A quadcopter carries each of its four motors on an arm. Design one arm that serves all four corners, 20,000 a year. Positions are for the front right corner, in mm from the aircraft's centre, x right and y forward.

- The motor's axis is at (111.5, 96.5). It takes four M3 screws from below on a 19 circle, and a washer and screw head 8 across stick out under its middle.
- The motor's bell is 33.5 across. In a crash something else should take the first knock from outside.
- The root is clamped between two flat plates by M3 bolts at (10, 35.5) and (20.5, 26). The clamping ends 107 from the motor's axis.
- The opposite arm's root mirrors this one about x = 0. A spacer 5.6 across stands at (15.25, 15.25).
- Three 2 mm leads lie side by side along the top.
- Full thrust is 24 N upward. The motor should rise by no more than 1.5 mm.

Stiffness sets the section. In 7075-T6, a shank 12 mm wide and 5 mm thick lifts 24 x 107³ / (3 x 71,700 x 125) = 1.1 mm at full thrust. At 4 mm it would lift 2.1 mm and miss the limit. Stress is 24 x 107 / 50 = 51 MPa, far below yield, so the strong alloy's margin is there for crashes.

The arm is routed from plate and has no top or bottom side. Turned over, it fits the mirrored corners, so one part does for all four.

The root widens round both bolts and ends 0.1 mm short of the centre line, which leaves 0.2 mm between opposite roots. The motor pad has four lobes round its screws and a 10 mm hole that clears the screw head. Beyond the motor the arm runs on to a slotted point 26 mm from the axis, 9 mm past the bell, which meets an obstacle before the bell does.

CAD program (FreeCAD, mm):

```python
"""Arm. One arm serves all four corners: two of them lie turned over.

The origin is on the motor's axis, not at the aircraft's centre, and +x points outward along the arm.
"""

import math
import FreeCAD as App
import Part
from FreeCAD import Vector

MOTOR_X, MOTOR_Y = 111.5, 96.5
ARM_SWEEP = 35                               # from the cross axis
ROTORS = [("front left", -1, 1, -15), ("front right", 1, 1, -55), ("rear right", 1, -1, 42), ("rear left", -1, -1, 12)]  # name, side, end, blade angle
CORNERS = [(side, end) for _, side, end, _ in ROTORS]
ARM_T = 5
M3_CLEAR = 3.2
MID_POST = (10, 35.5)
ARM_BOLT = (20.5, 26)
ARM_W, PAD_HOLE = 12, 10
MOTOR_PCD = 19                               # four M3 on 19 mm: the standard foot of 28-size motors
FOOT = MOTOR_PCD / 2 * math.sqrt(0.5)
FOOT_HOLES = [(side * FOOT, end * FOOT) for side, end in CORNERS]
PAD_EDGE = [(-14.5, ARM_W / 2, 4), (-7.5, 13.4, 4), (-0.8, 9.2, 2.5), (5.2, 13, 3.5), (10.5, 9, 4), (20, 6.6, 12), (26, 2, 3)]
GUARD_SLOT = [(11, 2.9, 1.7), (20, 1.9, 1.7)]
ARM_ROOT = [(0.1, 41, 1), (0.1, 33.5, 1), (3.5, 29, 1), (11, 28, 3), (15.5, 22.5, 3), (20, 20.2, 3), (24.6, 23, 3)]  # front right, from the centre
ROOT_OUTER, ROOT_INNER = -105.5, -106.5      # where the shank's edges end, from the motor


def outline(corners):
    """A closed outline through corners (x, y, radius)."""
    points = [Vector(x, y, 0) for x, y, _ in corners]
    arcs = []
    for i, (point, (_, _, r)) in enumerate(zip(points, corners)):
        back = (points[i - 1] - point).normalize()
        ahead = (points[(i + 1) % len(points)] - point).normalize()
        half = back.getAngle(ahead) / 2
        inward = (back + ahead).normalize()
        setback = r / math.tan(half)
        arcs.append((point + back * setback, point + inward * (r / math.sin(half) - r), point + ahead * setback))
    edges = []
    for arc, following in zip(arcs, arcs[1:] + arcs[:1]):
        edges.append(Part.Arc(*arc).toShape())
        edges.append(Part.makeLine(arc[2], following[0]))
    return Part.Face(Part.Wire(edges))


def both_ends(half):
    return [*half, *[(x, -y, r) for x, y, r in reversed(half)]]


def on_arm(x, y):
    """A point of the front right quarter, along and across its arm from the motor."""
    v = App.Rotation(Vector(0, 0, 1), -ARM_SWEEP).multVec(Vector(x - MOTOR_X, y - MOTOR_Y, 0))
    return v.x, v.y


ARM_HOLES = [on_arm(*MID_POST), on_arm(*ARM_BOLT)]

root = [(*on_arm(x, y), r) for x, y, r in ARM_ROOT]
arm = outline([(ROOT_OUTER, ARM_W / 2, 4), *root, (ROOT_INNER, -ARM_W / 2, 4), *both_ends(PAD_EDGE)[::-1]]).extrude(Vector(0, 0, ARM_T))
arm = arm.cut(outline(both_ends(GUARD_SLOT)).extrude(Vector(0, 0, ARM_T)))
arm = arm.cut(Part.makeCylinder(PAD_HOLE / 2, ARM_T + 2, Vector(0, 0, -1)))
for x, y in FOOT_HOLES + ARM_HOLES:
    arm = arm.cut(Part.makeCylinder(M3_CLEAR / 2, ARM_T + 2, Vector(x, y, -1)))

result = arm
Part.show(result)
```
